Design the piece that joins a bought pneumatic wheel to the driven axle of a combat robot. Starting from the end face of the sprocket or spacer inboard of it, the wheel's 3 mm steel web begins at 37.2 mm, and the ring of the outer axle bearing, 28 mm across, at 58.5 mm. The web has a 40 mm centre hole and four 9 mm holes on a 70 mm circle. On the side toward the sprocket a 7 mm tyre valve stands parallel to the axle, 52 mm from its centre. The axle is 20 mm, with a 6 mm key that reaches 49.8 mm from the same face and stands 12.5 mm from the axis. The drive gives up to 60 N·m, and a landing loads the wheel with 2.9 kN. The robot has four wheels, and one robot is built a year. Wheels are changed from the outboard side.

Torque on the key decides the material. 60 N·m at the 10 mm shaft radius is 6 kN; over 46.8 mm of straight key, standing 2.5 mm into the hub, that is 51 MPa. Aluminium 6061-T6 holds it and saves weight.

- **Seat:** a flange 90 mm across and 12 mm thick, with its face at 37.2 mm. It clears the valve by 3.5 mm and gives four M8 threads 12 mm of depth.
- **Pilot:** 39.8 mm, so it centres the wheel and takes the landing off the bolts. It runs on to 58 mm, which leaves 0.5 mm to the bearing ring.
- **Boss:** 46 mm across, with an M6 set screw on the key, 10 mm from the inboard end.

Pilot, seat and bore are turned in one chucking, so the wheel runs true to the axle. The keyway is broached through, and the holes are drilled and tapped last.

The model, in CadQuery:

```python
"""Wheel hub."""

import cadquery as cq

SHAFT_D = 20
KEY = 6
KEY_TOP = 12.8
HUB_L, HUB_SEAT, HUB_FLANGE, HUB_D, HUB_BOSS, HUB_PILOT, HUB_SET_Z = 58, 37.2, 12, 90, 46, 40, 10
RIM_PCD = 70


def turned(*points):
    """A solid of revolution about z from its half section, as (diameter, z)."""
    return (
        cq.Workplane("XZ")
        .polyline([(d / 2, z) for d, z in points])
        .close()
        .revolve(360, (0, 0, 0), (0, 1, 0))
    )


def keyway(length):
    return cq.Workplane("XY").box(KEY_TOP, KEY, length, centered=(False, True, False))


back, pilot = HUB_SEAT - HUB_FLANGE, HUB_PILOT - 0.2
hub = turned((SHAFT_D + 1, 0), (HUB_BOSS - 2, 0), (HUB_BOSS, 1), (HUB_BOSS, back), (HUB_D - 2, back), (HUB_D, back + 1), (HUB_D, HUB_SEAT - 1), (HUB_D - 2, HUB_SEAT),
             (pilot, HUB_SEAT), (pilot, HUB_L - 1), (pilot - 2, HUB_L), (SHAFT_D + 1, HUB_L), (SHAFT_D, HUB_L - 0.5), (SHAFT_D, 0.5))
hub = hub.cut(keyway(HUB_L))

bolts = cq.Workplane("XY").polarArray(RIM_PCD / 2, 45, 360, 4).circle(8 / 2).extrude(HUB_L)  # M8
hub = hub.cut(bolts)

set_plane = cq.Plane(origin=(0, 0, HUB_SET_Z), xDir=(0, 0, -1), normal=(1, 0, 0))
set_screw = cq.Workplane(set_plane).circle(6 / 2).extrude(HUB_BOSS)  # M6, on the key
hub = hub.cut(set_screw)

result = hub
```
